A flat cover closes the round opening in a painting robot's lower arm, and the joint between them must keep clean air at 500 Pa in and solvent mist out each time the cover is refitted. The arm's face is 364 mm across and its opening 316 mm; eight M6 screws sit on a 170 mm radius, each inside a steel spacer ring 10 mm across and 2 mm thick that sets the gap between cover and arm. One seal is needed for each robot, 100 a year.

Painted and lightly machined faces with screws 130 mm apart need a soft seal that follows small gaps. I cut a ring from 3 mm closed-cell EPDM foam. The spacers stop the cover at 2 mm, so the foam is always squeezed by a third, however hard the screws are tightened.

The ring runs from the opening's 316 mm to 362 mm, just inside the arm's edge, and is 23 mm wide. Its eight holes are 9.6 mm, slightly smaller than the spacers, so the foam grips them and they stay in place while the cover is put on. At least 6 mm of foam remains on each side of a hole.

EPDM swells in some petroleum solvents. Only the 2 mm outer edge is exposed, and the ring is easily replaced when the cover is off.

CAD program (CadQuery, mm):

```python
"""Large arm gasket."""

import cadquery as cq

FOAM = 3
GASKET_HOLE = 9.6
HUB_RADIUS = 184
HUB_OPENING = 158
BOLT_RADIUS, BOLT_COUNT, BOLT_START = 170, 8, 22.5  # a bolt circle

thick = FOAM
holes = GASKET_HOLE
bore = HUB_OPENING

result = (
    cq.Workplane("XY")
    .circle(HUB_RADIUS - 3)
    .circle(bore)
    .polarArray(BOLT_RADIUS, BOLT_START, 360, BOLT_COUNT)
    .circle(holes / 2)
    .extrude(thick)
)
```
